- 2,000 a year, for a laser head that taps its own beam to monitor it.
- Datum: z up from the base's pads, x from the beam, y along the beam from the middle of the screw pattern.
- Base: M3 threads at x ±35, y ±18, z 0.
- Beam: 6 mm across at z 59.5, passing straight through with at least 0.5 mm clear.
- Two glass splitters, 14 x 16 x 0.5 mm, centred on the beam at y ±10. Each stands at 45° and sends 5 % straight up.
- Detector board, 44 x 54 mm, above them: holes for 2.9 mm tapping screws at x ±14.6, y 0. Its parts hang down up to 6.8 mm over the beam.
- Room at the foot: x ±40, y up to 31. At beam height the beam expander ends at y -29.
- The board weighs about 15 g: 1.5 N in a 10 g bump.
- Stray light must not reach the detectors.

The splitters' angle and the detectors' places are fixed to each other, so one moulding holds both. Black PC-ABS absorbs stray light.

The body is a tower, 46 x 54 mm and 78 mm high, with a trough along the beam. The trough is open at the top and both ends, so the beam, splitters and hanging detectors all have room. As a solid block it would sink and warp in cooling. It is therefore a 2 mm shell open below, with 1° of draft.

Ledges at 45° on both trough walls carry the glass by its edges. They are about 2 mm wide and leave 10.8 mm between them at beam height, or 2.4 mm on each side of the beam. Their edges stay square so that the glass lies flat.

The board lies on the top face. Its screws enter 2.4 mm cored holes, 9 mm deep, in bosses under that face. A 78 x 58 mm flange spreads the foot to the four base screws.

The model, in CadQuery:

```python
"""Sampler body."""

import cadquery as cq

CASE_LOW = 11.4
BEAM_Z = 79.5
WALL = 2
DRAFT = 1
PAD_H = 8.6
PAD_Z = CASE_LOW + PAD_H
SAMPLER_W = 46
SAMPLER_L = 54
SAMPLER_H = 78
SAMPLER_FLANGE = 2.5
SAMPLER_FOOT, TROUGH_W, WAY_W = (78, 58), 15.4, 11.4
SAMPLER_R = WALL / 2  # inside corners; outside ones are a wall larger
SAMPLER_HOLES = [(x, y) for x in (-35, 35) for y in (-18, 18)]
SAMPLER_BOSS_X, SAMPLER_BOSS_L, SPLITTER_YS, RAMP = 14.6, 9, (-10, 10), 7.5


def downward(z):
    """A workplane at a height that faces down, for features that narrow downward."""
    return cq.Workplane("XY", origin=(0, 0, z)).workplane(invert=True)


def rounded(width, length, r):
    """A rectangle with rounded corners."""
    return cq.Sketch().rect(width, length).vertices().fillet(r)


def sampler_channel(width):
    floor = BEAM_Z - PAD_Z - RAMP
    return (
        downward(SAMPLER_H)
        .rect(width, SAMPLER_FOOT[1])
        .extrude(SAMPLER_H - floor, taper=DRAFT)
        .faces("<Z")
        .edges()
        .fillet(SAMPLER_R)
    )


def rim_edge(edge):
    """Whether an edge lies on the top or where the trough leaves the end walls."""
    c = edge.Center()
    return c.z > SAMPLER_H - 0.01 or (c.z > 50 and abs(c.y) > 20)


beam, deck = BEAM_Z - PAD_Z, SAMPLER_H - WALL

body = (
    cq.Workplane("XY")
    .placeSketch(rounded(SAMPLER_W, SAMPLER_L, 5))
    .extrude(SAMPLER_H, taper=DRAFT)
    .cut(sampler_channel(TROUGH_W))
)
body = body.edges().filter(rim_edge).fillet(SAMPLER_R + WALL)
body = body.faces("<Z").shell(-WALL)

flange = (
    cq.Workplane("XY")
    .placeSketch(rounded(*SAMPLER_FOOT, 4))
    .extrude(SAMPLER_FLANGE, taper=DRAFT)
    .cut(
        cq.Workplane("XY")
        .placeSketch(rounded(SAMPLER_W - WALL, SAMPLER_L - WALL, 4))
        .extrude(SAMPLER_FLANGE)
    )
)
body = body.union(flange)
body = body.edges(
    cq.selectors.BoxSelector(
        (-SAMPLER_W / 2 - 1, -SAMPLER_L / 2 - 1, SAMPLER_FLANGE - 0.1),
        (SAMPLER_W / 2 + 1, SAMPLER_L / 2 + 1, SAMPLER_FLANGE + 0.1),
    )
).fillet(SAMPLER_R)

# 45 degree ledges for the splitters
for y in SPLITTER_YS:
    ledge = (
        cq.Workplane("YZ", origin=(0, y, beam))
        .polyline([(-RAMP, -RAMP), (RAMP + 1, -RAMP), (RAMP + 0.5, RAMP - 0.5), (RAMP - 0.5, RAMP - 0.5)])
        .close()
        .extrude(TROUGH_W / 2, both=True)
    )
    body = body.union(ledge)
body = body.cut(sampler_channel(WAY_W))

for x in (-SAMPLER_BOSS_X, SAMPLER_BOSS_X):
    boss = downward(deck).moveTo(x, 0).circle(6 / 2).extrude(SAMPLER_BOSS_L - WALL, taper=DRAFT)
    body = body.union(boss)
    body = body.edges(cq.selectors.NearestToPointSelector((x, 0, deck))).fillet(0.5)
    core = downward(SAMPLER_H).moveTo(x, 0).circle(2.4 / 2).extrude(SAMPLER_BOSS_L, taper=0.5)
    body = body.cut(core)

body = body.faces("<Z").workplane(origin=(0, 0, 0)).pushPoints(SAMPLER_HOLES).hole(2 * 1.7)

result = body
```
